- Upright support between wire spools that stand in a row; each inner one carries the ends of two axles.
- Datum: the top face of the steel beam below, a tube 40 wide with its edges rounded by 6.
- Axles lie 100 above the datum. Their ends are 10 across, and neighbouring ends face each other inside the support, 0.5 apart.
- Supports stand at 38 pitch and must leave at least 31.5 clear between them.
- Spools are 190 across and weigh 1.1 kg full. One must lift out by hand without moving the next, with 45 of headroom.
- A felt pad of 20 x 20 sticks to the support, its middle 60 below the axle. It drags the spool with 0.15 N m.
- The wire leaves upward, up to 87 from the axle.
- Yearly need: 204.

Two axle ends share each support, so its thickness is their seat. The pitch allows at most 6.5 mm; plate of 6.35 mm leaves 31.65 mm clear and gives each end about 2.9 mm to lie on. At 11 N per support that is plenty.

The notch is open at the top, so a spool lifts out with no tool. It is 10.3 mm wide, and its round floor holds the axle's centre at 100 mm. The sides rise 12 mm above that centre. An axle is free after 17 mm of lift, within the headroom.

The wire pulls upward with 0.15 / 0.087 = 1.7 N, against 11 N for a full spool. As the coil shrinks, the pull grows: at 40 mm from the axle it is 0.15 / 0.040 = 3.8 N, the weight of 0.38 kg. A nearly empty spool can therefore rise out of the open notch, which should be tried. If it does, spools must be changed sooner.

The plate is 34 mm wide. That gives the felt a full seat and leaves 3 mm of beam on each side for the weld. The beam's top is flat over 28 mm only, so at each end the weld must also fill the gap over the rounded edge. That edge has fallen by 0.8 mm at the plate's end, and the plate's own corner is rounded by 2 mm, so the gap opens to 2.8 mm. Flat S235, cut by laser, needs no further work before welding.

CAD program (FreeCAD, mm):

```python
"""Spool cradle, drawn lying flat: y = 0 is the beam's top face, and y points up. SPOOL_Z and SPOOL_BEAM_Z, the middles of axle and beam, count from the floor."""

import FreeCAD as App
import Part
from FreeCAD import Vector

PLATE = 6.35
SPOOL_Z = 520
SPOOL_STUB = 10
SPOOL_BEAM = (40, 40, 3)
SPOOL_BEAM_Z = 400
CRADLE_UP = 12

CRADLE_Z = SPOOL_BEAM_Z + SPOOL_BEAM[1] / 2

seat, notch = SPOOL_Z - CRADLE_Z, SPOOL_STUB + 0.3

cradle = Part.makeBox(SPOOL_BEAM[0] - 6, seat + CRADLE_UP, PLATE, Vector(3 - SPOOL_BEAM[0] / 2, 0, 0))
corners = [e for e in cradle.Edges if e.BoundBox.ZLength > PLATE / 2]
cradle = cradle.makeFillet(2, corners)

r = notch / 2
low = seat + 0.15
high = low + 2 * CRADLE_UP
arc = Part.Arc(Vector(-r, low, 0), Vector(0, low - r, 0), Vector(r, low, 0)).toShape()
sides = Part.makePolygon([Vector(r, low, 0), Vector(r, high, 0), Vector(-r, high, 0), Vector(-r, low, 0)])
slot = Part.Face(Part.Wire([arc] + sides.Edges)).extrude(Vector(0, 0, PLATE))
cradle = cradle.cut(slot)

result = cradle
Part.show(result)
```
